We need a lug that lets a fitter find the zero of a robot's tool axis with a 12 mm pin. The pin stands in the wrist housing, parallel to the tool axis and 124 mm from it. Your part turns with the tool flange and must catch the pin at one angle only.

It mounts on the back of the flange's disc, which is free from radius 84 to 118 mm and 24 mm thick. Twelve tool holes lie in the disc on radius 100, every 30°: the first is a blind pin hole, the others are M12 threads right through. Seen from behind, the pin's angle is 35.5° anticlockwise from the first. Behind the disc's back face, a fixed case of 184 mm diameter begins at 14 mm, and fixed screw heads on radius 101 begin at 30 mm. Nothing may touch them during a turn.

The pin is pushed in by hand with the drives off. Factory air, some oil. 150 a year.

The pin's hole lies just outside the disc, so the part has to reach past the rim from a foot on the disc's back. A flat plate does both, and the laser cuts it from S235 with no bend.

It is 12 mm thick, which guides the pin over one diameter and leaves 2 mm to the fixed case. The inner edge follows a 94 mm radius, so it also clears that case sideways. The foot spreads along the rim from about -25° to 55°, and a 14 mm radius surrounds the pin's centre, leaving 8 mm of steel round the hole. At exactly 12 mm that hole would have no play, and the laser leaves it slightly tapered in plate this thick, so the pin might not go in by hand. It is therefore cut at 11.5 mm and, once the plate is painted, reamed to 12 F7, which is 0.016 to 0.034 mm over size. The 6.6 mm screw holes let the plate sit up to 0.3 mm off, far more than that play, so the fitter must tighten its screws with the pin in. This takes a short-armed key, as the fixed screw heads begin only 12 mm behind theirs.

Two M6 screws sit on radius 106 at -15° and +15°, midway between tool holes. They also take the plate turned over, which would put the pin's hole, and so the zero, 71° off. To show the right way, the laser engraves REAR, 5 mm high, between the screws on the face that looks at the housing. Its strokes are 0.6 mm wide, as paint would fill much finer ones. The plate does cover the back of the tool hole at 30°, so a tool screw there must not come through the disc. The load is only a hand's push, which two screws hold easily.

CAD program (CadQuery, mm):

```python
"""Flange lug."""

import math
import cadquery as cq

CLEARANCE = {3: 3.4, 4: 4.5, 5: 5.5, 6: 6.6, 8: 9, 10: 11, 12: 13.5, 16: 17.5}


def sin(degrees):
    return math.sin(math.radians(degrees))


def cos(degrees):
    return math.cos(math.radians(degrees))


def outline(circles):
    """The taut line round circles (x, y, radius), anticlockwise; a negative radius is a hollow."""
    lines = []
    for (ax, ay, ra), (bx, by, rb) in zip(circles, circles[1:] + circles[:1]):
        way = math.atan2(by - ay, bx - ax)
        normal = way - math.acos((ra - rb) / math.hypot(bx - ax, by - ay))
        nx, ny = math.cos(normal), math.sin(normal)
        lines.append(((ax + ra * nx, ay + ra * ny), (bx + rb * nx, by + rb * ny)))
    wire = cq.Workplane("XY").moveTo(*lines[0][0])
    for (_, end), (next_start, _) in zip(lines, lines[1:] + lines[:1]):
        wire = wire.lineTo(*end).tangentArcPoint(next_start, relative=False)
    return wire.close()


def circle(radius, angles):
    return tuple((radius * cos(a), radius * sin(a)) for a in angles)


FLANGE_LUG_THICKNESS, FLANGE_LUG_RADIUS = 12, 94
FLANGE_LUG_PIN = (101, 72)  # a pin through the swing housing's lug finds the zero of the twist axis
FLANGE_LUG_OUTLINE = [(*circle(104, [-20])[0], 9), (*circle(108, [10])[0], 13), (*FLANGE_LUG_PIN, 14), (*circle(104, [50])[0], 9), (0, 0, -FLANGE_LUG_RADIUS)]
FLANGE_LUG_SCREWS = circle(106, (-15, 15))

TICK_DEPTH = 0.3
# Letters 5 high, of straight strokes. Each stroke is given by two corners, and is 0.6 wide so that paint doesn't fill it
LETTERS = {"R": [((0, 0), (0.6, 5)), ((0, 4.4), (3, 5)), ((2.4, 2.2), (3, 5)), ((0, 2.2), (3, 2.8)), ((1.5, 0), (2.1, 2.8))],
           "E": [((0, 0), (0.6, 5)), ((0, 4.4), (3, 5)), ((0, 2.2), (2.6, 2.8)), ((0, 0), (3, 0.6))],
           "A": [((0, 0), (0.6, 5)), ((0, 4.4), (3, 5)), ((2.4, 0), (3, 5)), ((0, 2.2), (3, 2.8))]}
FLANGE_LUG_MARK = [tuple((96.5 + 4.2 * k + x, y - 2.5) for x, y in stroke) for k, letter in enumerate("REAR") for stroke in LETTERS[letter]]  # on the face that looks at the housing

part = (
    outline(FLANGE_LUG_OUTLINE)
    .extrude(FLANGE_LUG_THICKNESS)
    .faces(">Z")
    .workplane(origin=(0, 0, FLANGE_LUG_THICKNESS))
    .pushPoints(FLANGE_LUG_SCREWS)
    .hole(CLEARANCE[6])
    .pushPoints([FLANGE_LUG_PIN])
    .hole(12.025)  # the pin's hole is drawn in the middle of 12 F7
)

for (x0, y0), (x1, y1) in FLANGE_LUG_MARK:
    stroke = cq.Workplane("XY").box(x1 - x0, y1 - y0, TICK_DEPTH, centered=False)
    part = part.cut(stroke.translate((x0, y0, FLANGE_LUG_THICKNESS - TICK_DEPTH)))

result = part
```
